The steel face of a regulator control panel, in a damp cabinet, needs one front covering, 2,000 a year, that carries markings, hides flush fastener heads and keeps fourteen 13x12 mm lamp lenses and a 90x25 mm display pane, loose and flush in the steel, from falling out. In x/y millimetres from its lower left corner, the flat ends at 225/385, lenses centre on 55/350, 55/335, 91/346, 116/346, 141/346, 166/346, 191/346, 46.5/301, 188/309.5, 39/258, 78/258, 161/258, 200/258 and 114/73, and the pane on 118.5/302. Through it pass 6.5 mm keys at 90/272, 109/272, 128/272, 147/272, 118.5/244, 104.5/230, 132.5/230, 118.5/216 and 188/295, controls up to 5 mm wide at 76/67, 76/29.5, 114/29.5 and 158/29.5, a 16x8 mm socket at 184.5/170, side-flatted 14x13 mm fuse necks at 37/67 and 37/29.5, side-flatted 11.7x10.2 mm post necks at 179.95/73, 199/73, 199/39.05 and 199/20, and at 12/207 a 10 mm hexagon seated on steel.

Markings, hidden fastener heads and loose panes together ask for a printed film stuck over the whole flat. I choose 0.25 mm polycarbonate, which damp does not soften, and die cut it, so that one tool makes the outline and all 36 openings.

The windows are 10 x 9 mm for the lamps and 87 x 22 mm for the display, 1.5 mm smaller all round than the lenses and the pane. That rim of adhesive holds them. The windows are cut right through, which keeps adhesive out of the view.

The film measures 224.5 x 384.5 mm. It starts 0.5 mm inside the left and lower edges and stops where the flat ends, as it would lift beyond that.

At the hexagon the hole is 12.5 mm. This clears the 11.5 mm corners, so the hexagon seats on steel and not on film. Keys get 7.5 mm holes and the other controls 7 mm. Fuse and post openings follow their flatted necks with 0.15 mm to spare all round.

The model, in CadQuery:

```python
"""Overlay."""

import cadquery as cq

SHEET = 1.5
BEND_R = 1.5
FILM = 0.25
BEND_OUT = BEND_R + SHEET
FACE_W = 228
FACE_L = 388
FILM_MARGIN = 0.5
MENU_X, KEY_PITCH, ARROW_Y, ARROW_STEP = 118.5, 19, 230, 14
LOWER_ROW, UPPER_ROW, METER_ROW = 29.5, 67, 73
KEYS = [*[(MENU_X + KEY_PITCH * (i - 1.5), 272) for i in range(4)],
        *[(MENU_X + ARROW_STEP * i, ARROW_Y + ARROW_STEP * j) for i, j in ((0, 1), (-1, 0), (1, 0), (0, -1))], (188, 295)]
LAMPS = [(55, 350), (55, 335), *[(91 + 25 * i, 346) for i in range(5)], (46.5, 301), (188, 309.5),
         *[(x, 258) for x in (39, 78, 161, 200)], (FACE_W / 2, METER_ROW)]
TOGGLES = {"mode": (76, UPPER_ROW, 90), "supply": (158, LOWER_ROW, 0), "raise lower": (76, LOWER_ROW, 90)}  # x, y, way of the throw
RESET = (FACE_W / 2, LOWER_ROW)
FUSES = [(37, UPPER_ROW), (37, LOWER_ROW)]  # sensing, power
POST_X, POST_Y, POST_PITCH = 199, 20, 19.05  # each pair takes a double 4 mm banana plug
POSTS = [(POST_X - POST_PITCH, METER_ROW), (POST_X, POST_Y + POST_PITCH), (POST_X, METER_ROW), (POST_X, POST_Y)]  # red, yellow, white, white
DISPLAY, SERIAL, THUMB = (MENU_X, 302), (184.5, 170), (12, 207)
LAMP_WINDOW, DISPLAY_WINDOW, SERIAL_WINDOW = (10, 9, 1.5), (87, 22, 1), (19, 11, 1)  # wide, high, corner
KEY_HOLE, SWITCH_HOLE = 7.5, 7
THUMB_FILM_HOLE = 12.5
FUSE_HOLE = (14.3, 13.3)
POST_HOLE = (12, 10.5)


def window(wide, high, corner):
    return cq.Workplane("XY").rect(wide, high).extrude(FILM).edges("|Z").fillet(corner).val()


def flatted(d, flats):
    return (
        cq.Workplane("XY")
        .circle(d / 2)
        .extrude(FILM)
        .intersect(cq.Workplane("XY").box(flats, 2 * d, 4 * FILM))
        .val()
    )


overlay = (
    cq.Workplane("XY")
    .moveTo(FILM_MARGIN, FILM_MARGIN)
    .rect(FACE_W - BEND_OUT - FILM_MARGIN, FACE_L - BEND_OUT - FILM_MARGIN, centered=False)
    .extrude(FILM)
    .edges("|Z")
    .fillet(2)
)

overlay = (
    overlay
    .pushPoints(LAMPS).eachpoint(window(*LAMP_WINDOW), combine="cut")
    .pushPoints([DISPLAY]).eachpoint(window(*DISPLAY_WINDOW), combine="cut")
    .pushPoints([SERIAL]).eachpoint(window(*SERIAL_WINDOW), combine="cut")
    .pushPoints(KEYS).circle(KEY_HOLE / 2).cutThruAll()
    .pushPoints([RESET, *[t[:2] for t in TOGGLES.values()]]).circle(SWITCH_HOLE / 2).cutThruAll()
    .pushPoints(FUSES).eachpoint(flatted(*FUSE_HOLE), combine="cut")
    .pushPoints(POSTS).eachpoint(flatted(*POST_HOLE), combine="cut")
    .pushPoints([THUMB]).circle(THUMB_FILM_HOLE / 2).cutThruAll()
)

result = overlay
```
